Compressed air enters a gripper frame through its mounting shank. When the shank is plugged into the press, this piece must join one air line without help from the fitter.

Measured from the floor of the shank's socket:
- The socket is 25 mm across and 45 deep. Two of these pieces stand on its floor, 12 mm apart and evenly about the centre.
- Each has an M6 thread in the floor, 11 mm deep, with the air drilling beyond it.
- The press side is a flat-ended post with a 7 H8 bore for each line. Its end stops 7 mm above the floor.
- The shank alone locates the frame; this piece must not.
- The joint must stay tight if the shank moves slightly endways.
- Air at up to 6 bar, with oil mist. Plugged in and out at every tool change.
- 800 a year.

Because the shank does the locating, the spigot is 6.6 mm in a 7 mm bore and only an O-ring touches. The ring seals on the round, not on an end face, so end play doesn't open it. Its groove is 4.7 mm across, which squeezes a 1.5 mm cord by about 0.35. The groove's middle lies 11.5 mm above the floor, 4.5 inside the post. A 1 mm chamfer leads the nose in. It doesn't help the ring, which stands about 7.6 mm across before it enters the 7 mm bore: a square edge there would cut it at tool changes. So I ask the designer of the press's post to give each bore a smooth lead-in, 8.2 mm across at the mouth and tapering at 20 degrees a side. That is 1.7 mm deep and ends well short of the ring's seat. This piece isn't to be used in a post without it.

The hexagon is 8 mm across flats and 5 high, 2 mm short of the post. Two of them fit side by side in the socket, though they need a thin-walled box spanner. The M6 stud is 9 mm long with an undercut, so the hexagon seats flat; thread sealant closes the joint. A 2.5 mm bore leaves 1.1 mm of wall under the ring.

I turn it from hexagonal brass bar, which cuts freely and doesn't rust in damp air.

The part in CadQuery (millimetres):

```python
"""Air nipple. It seats on z = 0. Its O-ring seals on the round, so the shank's end play doesn't open it."""

import math

import cadquery as cq

LEAD = 0.5
RELIEF = {5: (3.8, 1.6), 6: (4.6, 2)}  # thread undercuts: diameter and width
NIPPLE_D, NIPPLE_L, NIPPLE_HEX_H, NIPPLE_THREAD, NIPPLE_STUD = 7, 10, 5, 6, 9  # one for each line, into a 7 H8 bore of the receiver, which needs a lead-in from 8.2 for the O-ring
NIPPLE_PLAY = 0.4  # off the spigot: the shank alone locates the frame, and only the O-ring touches the receiver's bore
NIPPLE_GROOVE_D = 4.7
NIPPLE_GROOVE_W = 2
NIPPLE_GROOVE_AT = 3.5
FITTING_HEX = 8
FITTING_BORE = 2.5


def stud(d, length):
    """A threaded stud with its undercut, down z from the origin."""
    relief_d, relief_w = RELIEF[d]
    thread = (
        cq.Workplane("XY", origin=(0, 0, -length))
        .circle(d / 2)
        .extrude(length - relief_w)
        .faces("<Z")
        .chamfer(LEAD)
    )
    relief = cq.Workplane("XY").circle(relief_d / 2).extrude(-relief_w)
    return thread.union(relief)


top = NIPPLE_HEX_H + NIPPLE_L
shank = (
    cq.Workplane("XY")
    .circle((NIPPLE_D - NIPPLE_PLAY) / 2)
    .extrude(top)
    .faces(">Z")
    .chamfer(2 * LEAD)
)
hexagon = (
    cq.Workplane("XY")
    .polygon(6, FITTING_HEX / math.cos(math.radians(30)))
    .extrude(NIPPLE_HEX_H)
)
groove = (
    cq.Workplane("XY", origin=(0, 0, top - NIPPLE_GROOVE_AT - NIPPLE_GROOVE_W / 2))
    .circle(NIPPLE_D / 2)
    .circle(NIPPLE_GROOVE_D / 2)
    .extrude(NIPPLE_GROOVE_W)
)

result = (
    shank.union(hexagon)
    .union(stud(NIPPLE_THREAD, NIPPLE_STUD))
    .cut(groove)
    .faces(">Z")
    .workplane(origin=(0, 0, top))
    .hole(FITTING_BORE)
)
```
